We need the cover shell for a clean-out window in the underside of a 140 mm food tube. From the tube's end, the window runs from 17 to 95 mm; it is 96 mm wide, straight across, with 10 mm corners. A flange fills the first 8 mm of the tube and clamp ribs begin at 142 mm. A soft seal, 2 mm thick when squeezed, lies between shell and tube, and a plug that fills the window is fixed to the inside. A clamp presses with about 200 N on a bridge whose feet stand on the shell, 30 mm wide and, along the tube, 60 mm over their outer faces. The operator takes it off and washes it at every change of product; 100 a year.

The seal needs even pressure all round, so the shell has to follow the tube and stay stiff. I roll it from 3 mm 304 to an inside radius of 72 mm, which is the tube's 70 mm plus the squeezed seal.

Along the tube it is 94 mm long and laps the window by 8 mm at each end. That is nearly all there is: only 1 mm remains to the flange. Around the tube the window spans about 87 degrees. The shell spans 104, a lap of about 11 mm on each side.

The curve makes the sheet stiff along the tube, where the bridge's two feet also spread the clamp's force. Across the tube the thickness has to do: 100 N a side on a lever of about 45 mm bends 3 mm sheet by less than 0.1 mm. The blank is laser-cut with 6 mm corners, which are kind to hands and cloths, and then rolled. It has no holes where powder could lodge.

The part in CadQuery (millimetres):

```python
"""Door. Lifts off, so that the residue falls clear.

The origin is on the tube's axis at the middle of the window, 56 mm from the tube's end.
Z runs along the tube, away from that end; -Y points out of the tube's underside.
"""

import cadquery as cq

STRIP = 3
TUBE_R = 70
CORNER = 6
DRAIN_L = 78
DOOR_LAP = 8
DOOR_GAP = 2
DOOR_SHELL = (TUBE_R + DOOR_GAP, STRIP, 104, DRAIN_L + 2 * DOOR_LAP, CORNER)


def rolled(r, t, arc, length, corner):
    """Sheet rolled about Z, with its middle on -Y."""
    return (
        cq.Workplane("XZ")
        .center(0, 0)
        .moveTo(r + t / 2, 0)
        .rect(t, length)
        .revolve(arc, (0, 0, 0), (0, 1, 0))
        .edges("%LINE and (not |Z)")
        .fillet(corner)
        .rotate((0, 0, 0), (0, 0, 1), -90 - arc / 2)
    )


result = rolled(*DOOR_SHELL)
```
